Users of a gripper may add inductive switches that watch its jaws. This part holds one switch and lets it be slid to depth and locked. 1,500 are needed a year.

- Switch: 8 mm round, parallel to the gripper's centre line, its axis 4.7 mm outside the seat.
- Seat: a flat in the housing, 20.2 mm wide and 16.1 mm high from the rear joint; the pocket's two front corners have a 2.5 mm radius.
- Threads in the seat: M2.5, 3.5 mm deep. Two stand 6.5 mm to one side of the middle, 4.25 and 11.75 mm from the joint; one stands 6.5 mm to the other side, at 8 mm.
- Screws: M2.5 × 14 countersunk, all driven from outside.
- Room outward: 14.7 mm from the seat.
- Load: a tug on the switch's cable. The clamp mustn't mark the switch.
- 5 to 80 °C.

The clamp has to flex a little, grip a switch without marking it and come off a mill without tooling. Black acetal bar does all three.

The block is 20 × 16 × 11.2 mm, with two corners rounded to 2.5 mm to suit the pocket. The 8 mm bore lies 4.7 mm above the seat, which leaves 0.7 mm below it and 2.5 mm above.

A 1.2 mm slit runs from the bore out through one side. The two screws on the solid side fix the bracket. The third passes through the slit side into the housing, so tightening it draws the slit shut on the switch, and no nut or insert is needed. The switch can be reset without loosening the bracket.

All three holes are countersunk right at the outer face. At 11.2 mm thick, the 14 mm screws reach 2.8 mm into their 3.5 mm threads.

The part in CadQuery (millimetres):

```python
"""Sensor bracket. It stands on its seat, z = 0; the switch runs through it along y. Two screws fix it, the third draws the slit shut."""

import cadquery as cq

CLEARANCE = {2.5: 2.9, 3: 3.4, 4: 4.5, 8: 8.5}
SUNK_HEAD = 2.24
SENSOR_R = 50
SENSOR_D = 8
BRACKET_SEAT = 45.3
BRACKET_T = 11.2
BRACKET_W = 20
BRACKET_H = 16
BRACKET_CORNER = 2.5
BRACKET_SLIT = 1.2
BRACKET_M = 2.5
BRACKET_SCREW_Y, BRACKET_SCREW_PITCH = 6.5, 7.5
FIXING_HOLES = [(BRACKET_SCREW_Y, (BRACKET_H + side * BRACKET_SCREW_PITCH) / 2) for side in (-1, 1)]
CLAMP_HOLE = (-BRACKET_SCREW_Y, BRACKET_H / 2)
BRACKET_HOLES = [*FIXING_HOLES, CLAMP_HOLE]


bracket = (
    cq.Workplane("XY")
    .box(BRACKET_W, BRACKET_H, BRACKET_T, centered=(True, False, False))
    .edges("|Z and >Y")
    .fillet(BRACKET_CORNER)
    .copyWorkplane(cq.Workplane("XZ", origin=(0, 0, SENSOR_R - BRACKET_SEAT)))
    .circle(SENSOR_D / 2)
    .cutBlind(-BRACKET_H)
    .copyWorkplane(cq.Workplane("XZ", origin=(-BRACKET_W / 2, 0, SENSOR_R - BRACKET_SEAT)))
    .rect(BRACKET_W, BRACKET_SLIT)
    .cutBlind(-BRACKET_H)
    .copyWorkplane(cq.Workplane("XY", origin=(0, 0, BRACKET_T)))
    .pushPoints(BRACKET_HOLES)
    .cskHole(CLEARANCE[BRACKET_M], SUNK_HEAD * BRACKET_M, 90)
)

result = bracket
```
